We need a fin with rudder for a light model airplane that flies at up to 20 m/s.

Measure from the front end of its plastic foot, at the height of the boom's top. The foot's floor is 1.6 mm thick and runs 121 mm aft. Two cheeks stand on it from 2 to 70 mm aft, 9 mm high, with 9.2 mm between them. A servo plug stands in the floor 11 mm aft. Ahead of the foot the fin may rest on the boom. The elevator's hinge is 129 mm aft and 5 mm below the datum, and the elevator rises 20°.

The rudder swings 20° each way, driven by a servo with a case of 21.5 × 11.6 × 20 mm, ears 29 mm across and a 9 mm arm, through a rod with 61 mm between pivots. The rod's horn has a base of 20 × 11 mm and its hole 11 mm above the foam; it is screwed through 5.6 mm of foam to two 3.6 mm bosses on a back plate. Side load is 3 N. The carton allows 210 mm of height. Area at least 0.016 m². 20,000 a year.

A side load of 3 N on a part this size is within what solid bead foam bears, and the mould forms fin, rudder and pockets together.

The fin is 174 mm high, with a chord of about 150 mm just above the foot and 62 mm at the top: 0.018 m². It is 12 mm thick at the root and 8 mm at the top. At the foot it is recessed to 9.0 mm, which leaves 0.1 mm for glue on each side between the cheeks, and the outside stays flush. The side load is hardest on this 9.0 mm part, at the top of the cheeks: with the lead's slot taken out, the stress is about 3 N × 63 mm / 860 mm³ = 0.22 MPa. Bead foam of 35 g/l breaks in bending at about 0.4 MPa.

The rudder hinges 77 mm aft on a line leaning back 9°, on a crushed web of 0.6 mm that strains 5.2% at 20°. Its lower edge climbs from 5 mm to 15 mm above the datum, clear of foot and raised elevator.

The servo lies in the port side with about 4 mm of foam behind it, so the starboard skin stays whole there. The stress beside it, with the servo's pocket and the lead's slot taken out of the section, is about 3 N × 55 mm / 1200 mm³ = 0.14 MPa. A pocket below takes the plug, and a slot for the lead rises from it into the lower front corner of the servo's pocket, where the lead comes out 13 mm aft.

The part in FreeCAD (millimetres):

```python
"""Fin. The origin is on the rudder's hinge line, 77 mm aft of the brief's datum and level with it.

X points aft, square to the hinge, Y down along the hinge, Z to starboard.
The constants give stations and heights on the whole aircraft, where the brief's datum is at station 722, height 88.
"""

import math
import FreeCAD as App
import Part
from FreeCAD import Vector

TAIL_Z, TAIL_T, TAIL_EDGE = 83, 10, 3
FIN_Z = TAIL_Z + TAIL_T / 2
RUDDER_FOOT, RUDDER_SWEEP, FIN_T, FIN_TOP_T = 799, 9, 12, 8
FIN_LE, FIN_TOP_FRONT, FIN_TOP_REAR = (690, FIN_Z), (790, 250), (852, 262)
RUDDER_TE = [(852, 217), (856, 213), (849, 103), (RUDDER_FOOT, 93)]
WEB_T = 0.6
WEB_LAND = 2
GROOVE_ANGLE = 16
GLUE = 0.1
RUDDER_PLUG_X = 733
SEAT_T = 1.6
FOOT_X, FOOT_W, FOOT_CHEEK_END, FOOT_CHEEK_H, FOOT_CHEEK_T = (722, 843), 12, 792, 9, 1.4
SERVO_L = 21.5
SERVO_W = 11.6
SERVO_DOWN = 14
SERVO_AXIS = 5.8
SERVO_EARS = 29
SERVO_EAR_T = 2
SERVO_TOP = 9.5
SERVO_ROOF = 3.5  # foam over the elevator's servo in the 10 mm tailplane; the thicker fin keeps about 4 mm
ARM_HUB, ARM_T, ARM_TOP, ARM_HOLES = 7, 1.5, 13.3, (9, 12)
LINK_L = 61
WIRE_JOG = 4.8
HORN_HOLE_X = 7
HORN_H = 11
HORN_X = (4, 24)
HORN_W = 11
HORN_GRIP = 5.6
HORN_SCREWS, HORN_BOSS, HORN_PLATE_X = [(11.5, 3.3), (20.5, -3.3)], 3.6, 8
FOAM_BITE = 0.5  # screws draw the horn's back plate so far into the foam
RUDDER_ROD_Y = -40


def outline(points, z, radius=0, inset=0):
    """A rectangle's wire at height z, drawn in by the inset, with round corners."""
    corners = [Vector(x, y, z) for x, y in points]
    rounds = []
    for i, corner in enumerate(corners):
        before = (corners[i - 1] - corner).normalize()
        after = (corners[(i + 1) % 4] - corner).normalize()
        p = corner + (before + after) * inset
        rounds.append((p + before * radius, p + (before + after) * (radius * (1 - math.sqrt(0.5))), p + after * radius))
    edges = []
    for i, (start, middle, end) in enumerate(rounds):
        if radius:
            edges.append(Part.Arc(start, middle, end).toShape())
        edges.append(Part.LineSegment(end, rounds[(i + 1) % 4][0]).toShape())
    return Part.Wire(edges)


def prism(points, direction):
    """The polygon drawn out along the direction."""
    return Part.Face(Part.makePolygon(points + points[:1])).extrude(direction)


ROUND_OFF = [(math.sin(math.radians(a)), math.cos(math.radians(a))) for a in (0, 20, 40, 60, 78)]  # a quarter circle, for tips


def plate_section(front, hinge, rear, thick, edge=TAIL_EDGE):
    """A tail section from the point front over hinge to rear: an elliptic nose, flat sides, and a tapered control surface."""
    front, hinge, rear = Vector(*front, 0), Vector(*hinge, 0), Vector(*rear, 0)
    up, flat = Vector(0, 0, thick / 2), (hinge - front) * 0.3

    def nose(side):
        return [front, front + up * (0.6 * side), front + flat * 0.35 + up * side, front + flat + up * side]

    def bezier(poles):
        curve = Part.BezierCurve()
        curve.setPoles(poles)
        return curve.toShape()

    port, starboard = nose(-1), nose(1)
    corners = [port[-1], hinge - up, rear - Vector(0, 0, edge / 2),
               rear + Vector(0, 0, edge / 2), hinge + up, starboard[-1]]
    lines = [Part.LineSegment(a, b).toShape() for a, b in zip(corners, corners[1:])]
    return Part.Wire([bezier(port), *lines, bezier(starboard[::-1])])


def straight(front, rear):
    """front, the point on the hinge line X = 0 between them, and rear."""
    return front, (0, front[1] + (rear[1] - front[1]) * front[0] / (front[0] - rear[0])), rear


def on_fin(x, z):
    c, s = math.cos(math.radians(RUDDER_SWEEP)), math.sin(math.radians(RUDDER_SWEEP))
    x, z = x - RUDDER_FOOT, z - FIN_Z
    return x * c - z * s, -x * s - z * c


def fin_skin():
    rear, reach = max(x for x, _ in RUDDER_TE) + 1, FIN_TOP_T / 2
    sweep = (FIN_TOP_FRONT[0] - FIN_LE[0]) / (FIN_TOP_FRONT[1] - FIN_LE[1])

    def top(out, full):
        front = on_fin(FIN_TOP_FRONT[0] + reach * ((out - 1) * sweep + 1 - full), FIN_TOP_FRONT[1] + reach * (out - 1))
        back = on_fin(rear, FIN_TOP_REAR[1] + reach * (out - 1))
        return plate_section(*straight(front, back), FIN_TOP_T * full, TAIL_EDGE * full)

    root = plate_section(*straight(on_fin(*FIN_LE), on_fin(rear, FIN_Z)), FIN_T)
    blade = Part.makeLoft([root, top(0, 1)], True, True)
    tip = Part.makeLoft([top(out, full) for out, full in ROUND_OFF], True, False, False, 8)
    trim = [(FIN_TOP_REAR[0] - 5, FIN_TOP_REAR[1] + 3), (FIN_TOP_REAR[0], FIN_TOP_REAR[1] - 4), *RUDDER_TE,
            (RUDDER_FOOT - 1, FIN_Z - 5), (rear + 9, FIN_Z - 5), (rear + 9, FIN_TOP_REAR[1] + 9)]
    waste = prism([Vector(*on_fin(*p), -FIN_T) for p in trim], Vector(0, 0, 2 * FIN_T))
    return blade.fuse(tip).removeSplitter().cut(waste)


def slab(x0, x1, y0, y1):
    return [(x0, y0), (x1, y0), (x1, y1), (x0, y1)]


def column(points, z0, z1, draft=0, radius=0):
    """The rectangle drawn from height z0 to z1, up or down, narrowing by the draft."""
    if not draft:
        return Part.Face(outline(points, z0, radius)).extrude(Vector(0, 0, z1 - z0))
    inset = abs(z1 - z0) * math.tan(math.radians(draft))
    return Part.makeLoft([outline(points, z0, radius), outline(points, z1, max(radius - inset, 0), inset)], True, True)


TAIL_SERVO_Z = TAIL_T / 2 - SERVO_ROOF - SERVO_W / 2
HORN_SEAT = HORN_GRIP / 2


def servo_pockets():
    """The foam's pockets for the servo's case, ears and arm."""
    drop = TAIL_SERVO_Z - ARM_HOLES[0] + HORN_SEAT + HORN_H
    x = HORN_HOLE_X - math.sqrt(LINK_L**2 - drop**2)
    y = RUDDER_ROD_Y + ARM_TOP - ARM_T / 2 - WIRE_JOG / 2
    floor = TAIL_SERVO_Z + SERVO_W / 2

    def along(grow):
        return x - SERVO_L + SERVO_AXIS - grow, x + SERVO_AXIS + grow

    return [column(slab(*along(0.5), y - SERVO_TOP - 0.5, y + SERVO_DOWN + 0.5), -9, floor, 1),
            column(slab(*along((SERVO_EARS - SERVO_L) / 2 + 0.5), y - SERVO_EAR_T - 0.5, y + 0.5), -9, floor, 1),
            column(slab(x - 9.5, x + 9.5, y - ARM_TOP - 2.6, y - SERVO_TOP), -9, TAIL_SERVO_Z + ARM_HUB / 2 + 1, 1, 1.5)]


def horn_pockets():
    """The seat of the horn with its two holes, and the seat of the back plate."""
    seat, back = (slab(x - 1, HORN_X[1] + 1, RUDDER_ROD_Y - HORN_W / 2 - 1, RUDDER_ROD_Y + HORN_W / 2 + 1)
                  for x in (HORN_X[0], HORN_PLATE_X))
    r, depth = (HORN_BOSS + 0.5) / 2, HORN_GRIP + 2
    holes = [Part.makeCone(r, r - depth * math.tan(math.radians(1)), depth, Vector(x, RUDDER_ROD_Y + y, -HORN_SEAT - 1))
             for x, y in HORN_SCREWS]
    return [column(seat, -9, -HORN_SEAT, 3, 2), *holes], [column(back, 9, HORN_GRIP + FOAM_BITE - HORN_SEAT, 3, 2)]


def hinge_groove(x, z, y0, y1, way):
    """One of the two V grooves that leave a hinge's web, above (1) or below (-1) it."""
    flare = WEB_LAND / 2 + 9 * math.tan(math.radians(GROOVE_ANGLE))
    low, high = z + way * WEB_T / 2, z + way * (WEB_T / 2 + 9)
    return prism([Vector(x - WEB_LAND / 2, y0, low), Vector(x + WEB_LAND / 2, y0, low),
                  Vector(x + flare, y0, high), Vector(x - flare, y0, high)], Vector(0, y1 - y0, 0))


def side_view(x0, x1, z0, z1):
    return [on_fin(*p) for p in [(x0, z1), (x1, z1), (x1, z0), (x0, z0)]]


def fin_pockets():
    base, tongue = FIN_Z + SEAT_T, FOOT_W / 2 - FOOT_CHEEK_T - GLUE
    under, over = horn_pockets()
    cheek = side_view(FOOT_X[0] - 0.3, FOOT_CHEEK_END + 0.5, FIN_Z - 1, base + FOOT_CHEEK_H + 0.3)
    under += [*servo_pockets(),
              column(side_view(FOOT_X[0] - 0.3, RUDDER_FOOT + 5, FIN_Z - 2, base), -9, 9),
              column(cheek, -9, -tongue),
              column(side_view(RUDDER_PLUG_X - 7, RUDDER_PLUG_X + 6, FIN_Z - 1, base + 6), -9, 8),
              column(side_view(RUDDER_PLUG_X - 4, RUDDER_PLUG_X + 5, base, 117), -9, 1.5, 1)]
    return under + [hinge_groove(0, 0, -185, 5, -1)], over + [column(cheek, tongue, 9), hinge_groove(0, 0, -185, 5, 1)]


under, over = fin_pockets()
result = fin_skin().cut(under + over).removeSplitter()
Part.show(result)
```
